A robot's base draws cooling air through a 46 mm hole in its side. We need a screen for that hole, which also keeps the fan in place behind it. Take the centre of the screen's outer face as datum, with x to the right and y up, seen from outside; the hole is centred there.

The wall is 7 mm thick. Round the hole it has a recess 2 mm deep and 55.4 mm wide, from y = -26.7 to 27.1, with 4.2 mm corners. The fan is 50 mm square, 10 mm thick, weighs 18 g and lies against the wall's inside. Two 3.4 mm holes run through wall and fan, at (20, 20) and (-20, -20).

Pupils sit next to it, so fingers and pencils stay out, and nothing should stand proud of the wall. Indoor use; 1,000 a year.

The screen has to fill a shallow recess and hold an 18 g fan, so one ABS moulding can do both jobs. The plate is 55 by 53 mm and 2 mm thick, flush with the wall. Its top edge has 0.6 mm of room, where the gate's stub can hide.

Sixteen slots in two columns, each 19.4 by 2.4 mm, open 725 mm² of the plate. They are too narrow for a finger or more than a pencil's tip, and slant by 25°. The bars between them are 2.1 mm wide.

Two pegs on the back pass through wall and fan, and take push-on clips, so no screw shows outside. They end 3.5 mm beyond the fan. With 0.6° of draft they taper from 3.3 mm behind the plate to exactly 3 mm where the clips bite, 18 mm from the outer face. Slots and pegs all lie along the mould's opening, so it needs no slides.

CAD program (build123d, mm):

```python
"""Right vent."""

import math
from build123d import *

DRAFT = 0.6
BASE_WALL = 7
VENT = (55, 53)
VENT_R = 4
VENT_T = 2
VENT_SLOT, VENT_SLANT, VENT_PITCH, VENT_ROWS = (19.4, 2.4), 25, (23.2, 5), 8
PEG_D = 3
PEG_OUT = 3.5
FAN_T = 10
FAN_PITCH = 40
LEAD_IN = 0.4
FAN_CORNERS = [(s * FAN_PITCH / 2, s * FAN_PITCH / 2) for s in (1, -1)]
CLIP_DEPTH = {-1: BASE_WALL + FAN_T, 1: BASE_WALL}  # the right grille's pegs carry the fan too


def tan(degrees):
    return math.tan(math.radians(degrees))


side = -1

with BuildPart() as vent:
    with BuildSketch():
        RectangleRounded(*VENT, VENT_R)
        with Locations((0, -0.5)), GridLocations(*VENT_PITCH, 2, VENT_ROWS):
            SlotOverall(*VENT_SLOT, rotation=-VENT_SLANT, mode=Mode.SUBTRACT)
    extrude(amount=-VENT_T)
    with BuildSketch(), Locations(*FAN_CORNERS):
        Circle(PEG_D / 2 + (CLIP_DEPTH[side] + 1) * tan(DRAFT))  # the pegs have their size where the clips bite
    extrude(amount=-CLIP_DEPTH[side] - PEG_OUT, taper=DRAFT)
    chamfer(vent.edges().group_by(Axis.Z)[0], LEAD_IN)

result = vent.part
```
